A hollow-shaft gearbox hangs between two steel crossbeams of a shuttle's bogie and needs something to hold it against turning.

The datum is the shaft axis. The beams' inner faces are 47 mm to each side of it, and both beams begin 45 mm below it. The straight one ends 14 mm above it. The other arches over the gearbox; its leg, 40 mm wide, starts 2 mm beyond the gearbox face and reaches higher than the gearbox. The gearbox face is 90 mm square, with four M8 threads, 16 deep, on a 70 mm square. The shaft, 25.4 mm in diameter, runs out through this face and must turn freely.

Peak reaction torque is 95 N m about the shaft. The gearmotor weighs about 10 kg and is also supported by the shaft. The bogie is inside a dry vehicle. One is needed for each of 200 vehicles a year.

The job is to carry torque from four screws into two beams, and a flat plate does that directly. It is S355, laser cut, because it is welded to steel beams; a bolted bracket would need flanges in the 94 mm gap.

The plate fills that gap and matches the gearbox's 90 mm height, which gives a weld of 90 mm on the arched beam and 59 on the straight one, which is lower. At peak the screws share 95 N m / 49.5 mm / 4 = 480 N each, which friction under M8 heads holds easily.

I chose 9.53 mm. An M8 x 22 screw then reaches 12.5 mm into the gearbox and stays short of the thread's end. The 9 mm holes let the gearbox find its place on the shaft before the screws are tightened. A 42 mm bore leaves 8.3 mm round the shaft.

The model, in CadQuery:

```python
"""Gearbox bracket."""

import cadquery as cq

CLEARANCE = {3: 3.4, 4: 4.5, 5: 5.5, 6: 6.6, 8: 9, 10: 11, 12: 13.5}
BRACKET_T = 9.53
SHAFT_LIP_D = 42
GEARBOX = 90
GEARBOX_HOLES = 70
TIE_Y = 47


def make_gearbox_bracket():
    """Welded between the two crossbeams. The shaft axis is x, and the gearbox face lies on x = 0."""
    return (
        cq.Workplane("YZ")
        .rect(2 * TIE_Y, GEARBOX)
        .circle(SHAFT_LIP_D / 2)
        .rarray(GEARBOX_HOLES, GEARBOX_HOLES, 2, 2)
        .circle(CLEARANCE[8] / 2)
        .extrude(BRACKET_T)
    )


result = make_gearbox_bracket()
```
